- Covers two red lamps at the tail of a toy quadcopter, directly above its charging socket.
- Datum: bottom centre of the outer face; y points out of the tail, z up, mm.
- Opening in the upper shell: 10.3 wide, 4.45 high from z 0. The shell's inner wall face lies near y −0.8.
- Two ribs hang from that shell at x ±4.6, front faces at y −2.1, from about z 2.5 upward.
- USB-C socket: 8.94 × 3.26 with round ends, centred at z −0.63, passing through the same wall.
- Circuit board: edge at y −1.1, from z 1 to 1.8.
- Children push a charging plug in just below it, daily.
- One per craft, 200,000 a year.

The charging socket rises into the lens's space, so the pane is arched over it. The cut follows the socket's rounded outline with 0.05 of clearance and leaves a narrow leg at each side.

The pane is 10 wide, 4.3 high and 1 thick, moulded in red PC, which tints the light and stands up to a badly aimed plug.

Two ears, 1.6 square and 1 thick, sit on the back. Each reaches 0.7 past the pane's edge, behind the shell's wall, so the lens can't come out. The ribs stand 0.1 behind the ears and stop the upper half from going in; the board's edge, 0.1 behind the pane, does the same for the lower half. No other fixing is needed.

The part in CadQuery (millimetres):

```python
"""Tail lens."""

import cadquery as cq

SEAM_Z = 13.6
TAIL_Y = 25.6
LENS_WALL = 1
LENS_PLAY = 0.15
TAIL_LENS_WIDTH, TAIL_LENS_TOP, TAIL_LENS_Y = 10, 17.9, TAIL_Y - 0.25
EAR_X, EAR_WIDTH, EAR_Z, EAR_HEIGHT = 4.9, 1.6, 15.9, 1.6  # the tail lens's ears
BOARD_Z = 14.6
USB_WIDTH = 8.94
USB_HEIGHT = 3.26
USB_Z = BOARD_Z - USB_HEIGHT / 2


def usb_port(play):
    """The room of the charging socket's shell where it passes the tail."""
    return (
        cq.Workplane("XZ", origin=(0, TAIL_Y, USB_Z))
        .slot2D(USB_WIDTH + 2 * play, USB_HEIGHT + 2 * play)
        .extrude(1.3, both=True)
    )


def make_tail_lens():
    """A red pane in front of the tail lamps, arched over the charging socket. Its ears lie between
    the canopy's wall and two ribs, and the board's edge backs its foot"""
    ears = (
        cq.Workplane("XZ", origin=(0, -LENS_WALL, EAR_Z - SEAM_Z))
        .pushPoints([(side * EAR_X, EAR_HEIGHT / 2) for side in (1, -1)])
        .rect(EAR_WIDTH, EAR_HEIGHT)
        .extrude(LENS_WALL)
    )
    return (
        cq.Workplane("XZ")
        .rect(TAIL_LENS_WIDTH, TAIL_LENS_TOP - SEAM_Z, centered=(True, False))
        .extrude(LENS_WALL)
        .cut(usb_port(LENS_PLAY / 3).translate((0, -TAIL_LENS_Y, -SEAM_Z)))
        .union(ears)
    )


result = make_tail_lens()
```
